Under the 790 mm wide sheet floor of a small cargo bed, these bars pass the load to two runners, each 40 mm wide and centred 230 mm either side of the middle. They stand 274 mm apart, five to a bed, which makes 15,000 a year.

Each carries 600 N of evenly spread cargo. The side walls stand on the floor 365 mm from the middle and can bring down 1,000 N at one end when somebody sits on the bed's side. On one of the bars two gas springs push as well, with 1.0 kN each, 80 mm inboard of the runners. Road spray reaches everything. A ribbed plastic plug, pressed in after painting, closes each end of a bar.

With 15,000 a year, the best part is one that needs only a saw cut. I use S235 box tube, 30 x 30 x 1.5 mm, cut to the floor's full 790 mm so that it also supports the strip outside the side walls.

The end load is the hardest single load. 1,000 N acts 135 mm outside the runner's centre: 135,000 N·mm over 1,464 mm³ gives 92 MPa, against a yield of 235. The gas springs give 1,000 x 80/1,464 = 55 MPa when they push square to a face, and at most √2 times that, 77 MPa, at a corner when they slant. They still push while somebody sits on the side, but even 92 + 77 = 169 MPa is below the yield, so the bar over the springs can be the same as the others.

A square section is equally stiff upward and lengthwise, which suits the slanting springs. Its flat faces weld directly to floor and runners, without any holes or notches. The bar is painted after welding, and the plugs then keep spray out of its unpainted inside.

CAD program (CadQuery, mm):

```python
"""Crossmember, upright along z about its middle; under the floor it lies flat, across the runners."""

import cadquery as cq

WELL = 730
THIN = 1.5
BAR = 30
FLOOR_W = WELL + 2 * BAR


def box_section(w, h, wall):
    return (
        cq.Sketch()
        .rect(w, h)
        .vertices()
        .fillet(2 * wall)
        .reset()
        .face(
            cq.Sketch().rect(w - 2 * wall, h - 2 * wall).vertices().fillet(wall),
            mode="s",
        )
    )


section = box_section(BAR, BAR, THIN)
length = FLOOR_W

result = cq.Workplane("XY").placeSketch(section).extrude(length / 2, both=True)
```
